- Closes the greased gearbox of a robot's right wheel, and carries the outer ends of its shafts.
- Datum: output shaft's axis, and the case floor's outer face as height 0; u toward the motor, v up.
- Case rim at height 13.4, rounded 20 mm about the shaft and 14 mm about u 51.
- Nylon output shaft, 4.95 mm, ends at 15. Side load there: 20 N running at 85 rpm, 61 N at stall.
- Steel pins, 2 mm, at u 21 and u 36, end at 15.5. The gear on the second must be held down at 8.4.
- Case dowels, 2.4 mm: (−13, 17.5) and (57.6, −7).
- Bosses for 2.2 mm screws: (−22, 0), (26, −19.2), (60, 0).
- A spring's hook must stay on a post at (65, 15) that ends at the rim.
- A wall stands at height 17.2.
- 60,000 a year.

This lid is also a bearing, which settles the material: acetal runs well against a nylon shaft, so no bush is needed. The shaft turns in a 5.1 mm hole. Behind its lead-in 1.1 mm of the 1.6 mm plate bears, so the pressure is 20 / (4.95 × 1.1) = 4 MPa running and 11 MPa at stall. Wear there should be tested.

The pins end in blind caps that rise to height 16.7, so grease can't creep out along them. The pin at u 21 sits in a 2.08 mm hole. Round the one at u 36 a sleeve reaches down to 8.6 and leaves its gear 0.2 mm of play.

One dowel has a round hole and the other a slot 0.6 mm longer, in line with the first, so that shrinkage can't jam them. Lead-ins help the lid over three shaft ends at once. An ear covers the post and keeps the spring's hook on it.

The part in CadQuery (millimetres):

```python
"""Right wheel lid."""

import math
import cadquery as cq

DRAFT = 0.6
SMALL_CLEAR = 2.4
PINION, WHEEL_TEETH, FINE, COARSE = 12, 48, 0.5, 0.7
SECOND_U = COARSE * (PINION + WHEEL_TEETH) / 2
FIRST_U = SECOND_U + FINE * (PINION + WHEEL_TEETH) / 2
MOTOR_U = FIRST_U + FINE * (PINION + WHEEL_TEETH) / 2
LEVER_UV = (65, -15)
ARM_SCREWS = [(-22, 0), (26, 19.2), (60, 0)]
CASE_H = 13.4
LID_T = 1.6
PIN_SEAT = 2.08
GEAR_PIN = (2, 15)
ARM_DOWELS, DOWEL_D = [(-13, -17.5), (57.6, 7)], 2.4


def hull(z, *circles):
    """The outline at z of a band stretched round circles (x, y, r), given anticlockwise."""
    following = circles[1:] + circles[:1]
    normals = [math.atan2(b[1] - a[1], b[0] - a[0]) - math.acos((a[2] - b[2]) / math.dist(a[:2], b[:2]))
               for a, b in zip(circles, following)]

    def on(c, angle):
        return c[0] + c[2] * math.cos(angle), c[1] + c[2] * math.sin(angle)

    outline = cq.Workplane("XY", origin=(0, 0, z)).moveTo(*on(circles[0], normals[-1]))
    for k, (circle, after) in enumerate(zip(circles, following)):
        start, sweep = normals[k - 1], (normals[k] - normals[k - 1]) % (2 * math.pi)
        outline = outline.threePointArc(on(circle, start + sweep / 2), on(circle, start + sweep))
        outline = outline.lineTo(*on(after, normals[k]))
    return outline.close()


def rods(points, d, z0, z1):
    return cq.Workplane("XY", origin=(0, 0, z0)).pushPoints(points).circle(d / 2).extrude(z1 - z0)


def peg(x, y, d, z0, z1, angle=DRAFT):
    """A round boss or cored hole, d across at z0, that narrows toward z1."""
    tip = d / 2 - abs(z1 - z0) * math.tan(math.radians(angle))
    cone = cq.Solid.makeCone(d / 2, tip, abs(z1 - z0), cq.Vector(x, y, z0), cq.Vector(0, 0, z1 - z0))
    return cq.Workplane(obj=cone)


def make_left_wheel_lid():
    z0, z1, seat = CASE_H, CASE_H + LID_T, GEAR_PIN[1] + 0.7
    (u0, v0), (u1, v1) = ARM_DOWELS
    dowel_hole = DOWEL_D + 0.08
    dowel_angle = math.degrees(math.atan2(v1 - v0, u1 - u0))
    dowel_slot = (
        cq.Workplane("XY", origin=(0, 0, 5))
        .center(u1, v1)
        .slot2D(0.6 + dowel_hole, dowel_hole, dowel_angle)
        .extrude(15)
    )
    return (
        hull(z0, (0, 0, 19.85), (MOTOR_U, 0, 13.85)).extrude(LID_T)
        .union(hull(z0, (*LEVER_UV, 3.5), (MOTOR_U + 5, -9, 4)).extrude(LID_T))
        .union(rods(ARM_SCREWS[:2] + ARM_DOWELS[:1], 5.6, z0, z1))
        .union(peg(FIRST_U, 0, 4.6, z0, 8.6))
        .union(rods([(FIRST_U, 0), (SECOND_U, 0)], 5, z1, seat + 1))
        .cut(rods([(0, 0)], 5.1, 5, 20))
        .cut(rods([(FIRST_U, 0)], 2.15, 5, seat))
        .cut(rods([(SECOND_U, 0)], PIN_SEAT, 5, seat))
        .cut(rods(ARM_SCREWS, SMALL_CLEAR, 5, 20))
        # a hole and a slot for the dowels
        .cut(rods([(u0, v0)], dowel_hole, 5, 20))
        .cut(dowel_slot)
        # lead-ins
        .cut(peg(0, 0, 6, z0, z0 + 0.6, 45))
        .cut(peg(SECOND_U, 0, 3, z0, z0 + 0.6, 45))
        .cut(peg(FIRST_U, 0, 3.4, 8.6, 9.9, 30))
    )


result = make_left_wheel_lid().mirror("XZ")
```
